The lifting column is a folded steel channel, 180 mm wide and 2,682 long, open at the back. This part closes it and carries the lift's guides. Heights are from its lower edge, widths from its centre line.

- Two profile rails, 23 wide, at 64 mm either side, from 250 to 2,510 high, on 3 mm of cast resin. Their M6 screws start 20 mm from the rail's end, at 60 mm pitch.
- Stop brackets with M8 screws at 64 mm either side, at 158, 181, 2,579 and 2,602.
- Two belt pulleys, 60 wide and 107 over the flanges, with axes at 170 and 2,615, 24 mm in front of this part's inner face. They stick out through it. The upper one shifts 6 mm up or down.

An emergency stop puts 2,230 N m on a slide whose guide blocks are 320 mm apart. Twelve a year.

Each of the slide's four blocks pushes sideways with 2,230 / 0.32 / 2 = 3.5 kN, and the screws have to hold the rails against it. That asks for a plate thick enough to tap: 8 mm of S235 gives an M6 screw 1.3 diameters of thread. The column is closed by then, so nuts behind the plate are out of the question.

The blank is laser-cut, 180 x 2,682 mm. The 76 rail threads and eight M8 threads are made after welding, so that weld shrinkage can't move them.

The lower pulley gets a window of 72 x 130 mm, with 6 mm free on each side. At the plate's inner face its flange is 96 mm high, so 17 mm remains above and below. The upper pulley gets a notch, 72 wide and 136 deep, open at the top; it leaves 15 mm even with the pulley shifted fully down. The notch ends at 2,546, above the rails, so their seats stay whole.

The model, in CadQuery:

```python
"""Column back."""

import cadquery as cq

RAIL_PITCH = 60
RAIL_END = 20
LIFT_RAIL_L = 2260
LIFT_RAIL_X = 64
LIFT_RAIL_Z = 500
ANGLE_SCREWS = (24, 47)
COLUMN_W = 180
COLUMN_Z = 250
COLUMN_TOP = 2940
BACK_T = 8
CAP_T = 8
COLUMN_L = COLUMN_TOP - CAP_T - COLUMN_Z
PULLEY_WINDOW = (72, 130)
LIFT_AXIS = (148, 420)
TAKEUP_SLOT = 12
SLIDE_H = 430
SLIDE_Z = 2450
LIFT = (-1720, 80)
BUFFER_L = 60


def both(points):
    """Half an outline and its mirror image about the y axis."""
    return [*points, *[(-x, y) for x, y in reversed(points)]]


def rail_holes(length):
    return range(RAIL_END, length, RAIL_PITCH)


LIFT_ANGLE_Z = (SLIDE_Z - SLIDE_H / 2 + LIFT[0] - BUFFER_L, SLIDE_Z + SLIDE_H / 2 + LIFT[1] + BUFFER_L)
LIFT_ANGLE_SCREWS = both([(LIFT_RAIL_X, z + way * s) for z, way in zip(LIFT_ANGLE_Z, (-1, 1)) for s in ANGLE_SCREWS])
LIFT_RAIL_SCREWS = [(s * LIFT_RAIL_X, LIFT_RAIL_Z + z) for s in (1, -1) for z in rail_holes(LIFT_RAIL_L)]

window = (
    cq.Workplane("XY")
    .center(0, LIFT_AXIS[1] - COLUMN_Z)
    .rect(*PULLEY_WINDOW)
    .extrude(BACK_T)
    .edges("|Z")
    .fillet(10)
)
notch = (
    cq.Workplane("XY")
    .center(0, COLUMN_L)
    .rect(PULLEY_WINDOW[0], 2 * PULLEY_WINDOW[1] + TAKEUP_SLOT)
    .extrude(BACK_T)
    .edges("|Z")
    .fillet(10)
)

result = (
    cq.Workplane("XY")
    .box(COLUMN_W, COLUMN_L, BACK_T, centered=(True, False, False))
    .cut(window)
    .cut(notch)
    .copyWorkplane(cq.Workplane("XY", origin=(0, -COLUMN_Z, BACK_T)))
    .pushPoints(LIFT_RAIL_SCREWS)
    .hole(6, BACK_T)
    .copyWorkplane(cq.Workplane("XY", origin=(0, -COLUMN_Z, BACK_T)))
    .pushPoints(LIFT_ANGLE_SCREWS)
    .hole(8, BACK_T)
)
```
